Design the rear cover that keeps water and dust off a servo motor's encoder and carries its receptacle. Depths start at the sealing face; angles start at the receptacle side and run upward.

- It closes on a flat housing face, about 59 mm square with hollowed corners, over an O-ring of 52 x 1.5 that lies in a groove of that face, 2 wide and 1.15 deep.
- M2.5 threads, 9 deep, wait in that face on a 63 circle at 58° and every 90°.
- Four screw heads, 5.5 across and 3 high, stand on the same circle at 32° and every 90°.
- Inside: a plate 51.8 across to depth 1, a board 47 across to depth 14, plug and leads to 17.2.
- The receptacle's body, 11.4 x 8 and 4 deep, seats 38.2 from the axis, at depth 13.5 and 13.7 above centre. Four M2 screws hold the cable's plug, at ±8.2 across and ±4.3 along.
- Up to 30 mm of depth is free. Air inside may reach 97 °C; IP67.
- Yearly need: 30,000.

PBT with 30 % glass stands 97 °C, and moulding forms pockets, screw holes and receptacle block in one shot. The mould parts at the sealing face; a slide forms the block and the step below it, which overhang the body, together with the side opening.

The room is 52.2 across at its mouth, 0.2 clear of the plate all round, and 18.2 deep, which leaves 1.0 over the leads. With a 2.8 rear wall the cover is 21 deep.

Pockets 4 deep swallow the 3 mm screw heads, so the face closes flat on the O-ring. Behind them the lobes are cored, because thick plastic sinks.

The receptacle sits in a tower 21 wide. Its window is 11.6 x 8.2, 0.1 larger than the body on each side for adhesive. The cable's M2 screws are undone often, so the tower has 3 mm holes for metal inserts.

Two cover screws pass the full depth to small bosses on the rear; the other two clamp a 4.5 flange.

The model, in build123d:

```python
"""Encoder cover.

Z runs rearward from the sealing face, X toward the receptacle, Y up.
A size that ends in _AT is a depth behind the motor's mounting face; the sealing face lies at COVER_AT.
"""

import math
from build123d import *

SQUARE = 60
HOUSING_AT = 73
COVER_AT = 114.5
END_AT = 135.5
BOLT_CIRCLE = 70
HOLLOW_R, LOBE_R = 5, 2.5  # each corner is hollowed about one of the motor's mounting screws, on a circle of 70
RELIEF = BOLT_CIRCLE / 2 * math.cos(math.radians(45)) - HOLLOW_R
SCREW_CIRCLE, TIE_ANGLE, COVER_ANGLE = 63, 32, 58  # the body screws stand like a pinwheel
CLEAR = {2: 2.4, 2.5: 2.9, 3: 3.4}
POCKET_W = 6.2
HOUSING_L, HOUSING_DRAFT = COVER_AT - HOUSING_AT, 0.6
HOUSING_TAPER = HOUSING_L * math.tan(math.radians(HOUSING_DRAFT))
INNER_DRAFT = 1
COVER_L, COVER_FLANGE, COVER_DRAFT, COVER_R = END_AT - COVER_AT, 4.5, 0.5, 0.8
COVER_BORE, COVER_WALL = 52.2, 2.8
HEAD_POCKET_DEPTH = 4
LIGHTENING_D, LIGHTENING_R, LIGHTENING_ANGLE, SCREW_CORE_D = 2.6, 29.8, 24, 3.4
EAR_CLEAR, BARREL_D = 3.3, 57  # the corners are cut back behind the two short screws
BOSS_D, BOSS_H = 5, 1.2
VALLEY_Y, VALLEY_R = 22.6, 2.5
TOWER_FROM, TOWER_FACE, TOWER_W, TOWER_L, TOWER_LEAN = 25.3, 38.2, 21, 13.6, 0.3
TOWER_LIP_TO, TOWER_LIP_H, TOWER_R = 31.2, 0.8, 0.8
PLINTH_FACE, PLINTH_FROM, PLINTH_TO, PLINTH_AT = 32.8, -4.5, 12.5, 118.6  # the step under the tower
PLINTH_CORE, PLINTH_CORE_X, PLINTH_CORE_L = (4.6, 2.5), 29.3, 11  # cored from the rear
INSERT_Y, INSERT_Z, INSERT_D = 8.2, 4.3, 3
INSERT_HOLE_L = 7
SIGNAL_AT = 128
SIGNAL_Y = 13.7
SIGNAL_WINDOW = (11.6, 8.2)
ON_FLOOR = (Align.CENTER, Align.CENTER, Align.MIN)


def tan(degrees):
    return math.tan(math.radians(degrees))


def polar(radius, degrees):
    return radius * math.cos(math.radians(degrees)), radius * math.sin(math.radians(degrees))


def circle_of(diameter, count, start):
    return [polar(diameter / 2, start + k * 360 / count) for k in range(count)]


def side(x, y, z):
    """A face on the receptacles' side: its X lies across the motor, its Y along it."""
    return Plane(origin=(x, y, z), x_dir=(0, 1, 0), z_dir=(1, 0, 0))


TIES = circle_of(SCREW_CIRCLE, 4, TIE_ANGLE)
COVER_SCREWS = circle_of(SCREW_CIRCLE, 4, COVER_ANGLE)
INSERTS = [(a * INSERT_Y, b * INSERT_Z) for a in (1, -1) for b in (1, -1)]


def drafted(outline, height, angle, plane=Plane.XY):
    """Prisms that rise from the plane and narrow by that draft; a negative one widens them."""
    prisms = []
    for face in outline.faces():
        with BuildPart() as prism:
            extrude(plane * face, amount=height, dir=plane.z_dir)
            draft([f for f in prism.faces() if abs(f.normal_at().dot(plane.z_dir)) < 0.5], plane, angle)
        prisms += prism.solids()
    return Part(prisms)


def body_section(less=0):
    """The square with relieved corners, smaller by less on every face."""
    half, wall = SQUARE / 2 - less, RELIEF - less
    with BuildSketch() as section:
        Rectangle(2 * half, 2 * wall)
        Rectangle(2 * wall, 2 * half)
        fillet([v for v in section.vertices() if max(abs(v.X), abs(v.Y)) < wall + 1], HOLLOW_R + less)
        fillet([v for v in section.vertices() if max(abs(v.X), abs(v.Y)) > half - 0.01], LOBE_R - less)
    return section.sketch


def head_pockets(more=0):
    """Four pockets round the body screws, each open to its side of the square."""
    x, y = TIES[0]
    with BuildSketch() as pockets:
        with PolarLocations(0, 4):
            with Locations((x + POCKET_W / 2, y)):
                SlotCenterToCenter(POCKET_W, POCKET_W + 2 * more)
    return pockets.sketch


def cover_room():
    with BuildPart() as room:
        with BuildSketch():
            Circle(COVER_BORE / 2)
        extrude(amount=COVER_L - COVER_WALL, taper=INNER_DRAFT)
        fillet(room.edges().group_by(Axis.Z)[-1], COVER_WALL / 2)
    return room.part


def cover_pockets():
    """Room for the tie screws' heads, the cored lobes behind them, and the holes of the cover's own screws."""
    with BuildPart() as pockets:
        extrude(head_pockets(), amount=HEAD_POCKET_DEPTH, dir=(0, 0, 1), taper=1)
        for k, tie in enumerate(TIES):  # the first stops short of the receptacle's window
            with BuildSketch():
                SlotArc(Edge.make_line(tie, polar(LIGHTENING_R, LIGHTENING_ANGLE + 90 * k)), LIGHTENING_D)
            extrude(amount=COVER_L - COVER_WALL if k else SIGNAL_AT - COVER_AT - SIGNAL_WINDOW[1] / 2 - 1.5, taper=INNER_DRAFT)
        with BuildSketch():
            with PolarLocations(LIGHTENING_R, 2, 90 - LIGHTENING_ANGLE):
                Circle(LIGHTENING_D / 2)
        extrude(amount=COVER_L - COVER_WALL, taper=INNER_DRAFT)
        with Locations(*COVER_SCREWS):
            Cone(SCREW_CORE_D / 2, CLEAR[2.5] / 2, COVER_L + BOSS_H, align=ON_FLOOR)
    return pockets.part


def cover_window():
    """The receptacle's seat and the holes of its four inserts."""
    with BuildPart() as window:
        with BuildSketch(side(TOWER_FACE, SIGNAL_Y, SIGNAL_AT - COVER_AT)):
            RectangleRounded(*SIGNAL_WINDOW, 2)
        extrude(amount=TOWER_FACE - SIGNAL_Y, dir=(-1, 0, 0), taper=COVER_DRAFT)
        with Locations(side(TOWER_FACE - INSERT_HOLE_L, SIGNAL_Y, SIGNAL_AT - COVER_AT)):
            with Locations(*INSERTS):
                Cylinder(INSERT_D / 2, INSERT_HOLE_L, align=ON_FLOOR)
    return window.part


def plinth_core():
    with BuildPart() as core:
        with BuildSketch(Plane.XY.offset(COVER_L)):
            with Locations((PLINTH_CORE_X, PLINTH_FROM + 2 + PLINTH_CORE[0] / 2)):
                SlotOverall(*PLINTH_CORE, rotation=90)
        extrude(amount=PLINTH_CORE_L, dir=(0, 0, -1), taper=INNER_DRAFT)
    return core.part


def cover_tower():
    """The block that carries the encoder's receptacle; its two sloping front edges are rounded."""
    front, rear = SIGNAL_AT - COVER_AT - TOWER_L / 2, SIGNAL_AT - COVER_AT + TOWER_L / 2
    root = SQUARE / 2 - HOUSING_TAPER + 0.5
    with BuildPart() as tower:
        with BuildSketch(Plane.XZ.offset(-SIGNAL_Y)):
            Polygon((TOWER_FROM, COVER_FLANGE), (root, COVER_FLANGE), (TOWER_FACE, front), (TOWER_FACE, rear), (TOWER_LIP_TO, rear + 0.1),
                    (TOWER_LIP_TO - 0.1, COVER_L + TOWER_LIP_H), (TOWER_FROM + TOWER_LEAN, COVER_L + TOWER_LIP_H), align=None)
        extrude(amount=TOWER_W, both=True)
        with BuildSketch(side(TOWER_FROM, SIGNAL_Y, COVER_L / 2)):
            Rectangle(TOWER_W + 2 * (TOWER_FACE - TOWER_FROM) * tan(COVER_DRAFT), 2 * COVER_L)
        extrude(amount=TOWER_FACE - TOWER_FROM, taper=COVER_DRAFT, mode=Mode.INTERSECT)
        fillet([e for e in tower.edges() if e.center().Z < front - 0.1 and abs((e % 0).X) > 0.9], TOWER_R)
    return tower.part


def cover_outside():
    wall, half = RELIEF - HOUSING_TAPER, SQUARE / 2 - HOUSING_TAPER
    ear_y = COVER_SCREWS[3][1]
    with BuildPart() as cover:
        add(drafted(body_section(HOUSING_TAPER), COVER_L, COVER_DRAFT))
        fillet(cover.edges().group_by(Axis.Z)[-1], COVER_R)
        with BuildSketch(Plane.XY.offset(COVER_FLANGE)) as ears:
            with PolarLocations(0, 2):
                with Locations((wall - 0.1, ear_y + EAR_CLEAR)):
                    Rectangle(SQUARE, SQUARE, align=(Align.MIN, Align.MAX))
            Circle(BARREL_D / 2, mode=Mode.SUBTRACT)
            fillet([v for v in ears.vertices() if abs(v.X) < half], 1.5)
        extrude(amount=COVER_L - COVER_FLANGE, taper=-COVER_DRAFT, mode=Mode.SUBTRACT)
        with BuildSketch(Plane.XY.offset(COVER_FLANGE)) as valley:
            Polygon((wall - 2, wall - 2), (TOWER_FROM + 2, wall - 2), (TOWER_FROM + 2, VALLEY_Y), (wall - 0.3, VALLEY_Y), (wall - 0.3, VALLEY_Y + 3), (wall - 2, VALLEY_Y + 3), align=None)
            fillet(valley.vertices().sort_by_distance((wall, VALLEY_Y))[0], VALLEY_R)
        extrude(amount=COVER_L - COVER_FLANGE, taper=COVER_DRAFT)
        add(cover_tower())
        with BuildSketch(side(half - 1, (PLINTH_FROM + PLINTH_TO) / 2, PLINTH_AT - COVER_AT)):
            RectangleRounded(PLINTH_TO - PLINTH_FROM, COVER_L - COVER_R - 0.2 - PLINTH_AT + COVER_AT, TOWER_R, align=(Align.CENTER, Align.MIN))
        extrude(amount=PLINTH_FACE - half + 1, taper=INNER_DRAFT)
        with BuildSketch(Plane.XY.offset(COVER_L - COVER_R)):
            with Locations(*COVER_SCREWS[::2], *TIES[1::2]):
                Circle(BOSS_D / 2 - 0.15)
        extrude(amount=COVER_R + BOSS_H, taper=3)
    return cover.part


with BuildPart() as cover:
    add(cover_outside())
    add([cover_room(), cover_pockets(), cover_window(), plinth_core()], mode=Mode.SUBTRACT)

result = cover.part
```
